On a stepping trainer, the knee support hangs from an upright side plate beside the shin tube. This small piece ties that plate to the tube. One lies on the tube's front face and one on its rear face, and together they must slip on from the side.

Datum is the axis of an M6 quick-release bolt, which runs front to back through the middle of the tube. The tube is 50 mm wide and 25 mm front to back. The side plate is 45 mm high, centred on the bolt, and its face lies 25 mm from the bolt's axis. Do not reach past the tube's far edge, 25 mm on the other side.

The user's knee pushes forward with 300 N, 137 mm inboard of the bolt. The push repeats with every step. We need 800 a year.

The knee's push twists the side plate about the tube: 300 × 0.137 = 41 N m. The two pieces resist it as a couple, about 28 mm apart, so each is pulled or pressed in its own plane by some 1.5 kN. A flat plate suits that.

I cut it from 3 mm S235 sheet by laser and weld its straight edge to the side plate. It is 45 mm high, so the weld uses the plate's full height.

- The bolt hole is 6.6 mm. The section left beside it is 38.4 × 3 = 115 mm², which gives 13 MPa. The bolt's bearing pressure is about 80 MPa.
- The plate ends 18 mm past the bolt. That leaves nearly 15 mm of metal beyond the hole and stops 7 mm short of the tube's edge.
- The two free corners have a 6 mm radius, because hands work the lever here.

Front and rear use the same piece.

The part in CadQuery (millimetres):

```python
"""Cuff lap. Two are welded to the clip and straddle the shank."""

import cadquery as cq

CLEAR = {3: 3.4, 4: 4.5, 5: 5.5, 6: 6.6, 8: 9, 10: 11}
FRAME_TUBE = (50, 25, 2, 4)
TUBE_W = FRAME_TUBE[0]
SHEET_T = 3
CUFF_BAND = 45
CLIP_LAP = 18
FRONT = cq.Plane(origin=(0, 0, 0), xDir=(0, 0, 1), normal=(0, 1, 0))

result = (
    cq.Workplane(FRONT)
    .moveTo(0, (CLIP_LAP - TUBE_W / 2) / 2)
    .rect(CUFF_BAND, CLIP_LAP + TUBE_W / 2)
    .extrude(SHEET_T)
    .edges("|Y and >X")
    .fillet(6)
    .faces(">Y")
    .workplane(origin=(0, 0, 0))
    .hole(CLEAR[6])
)
```
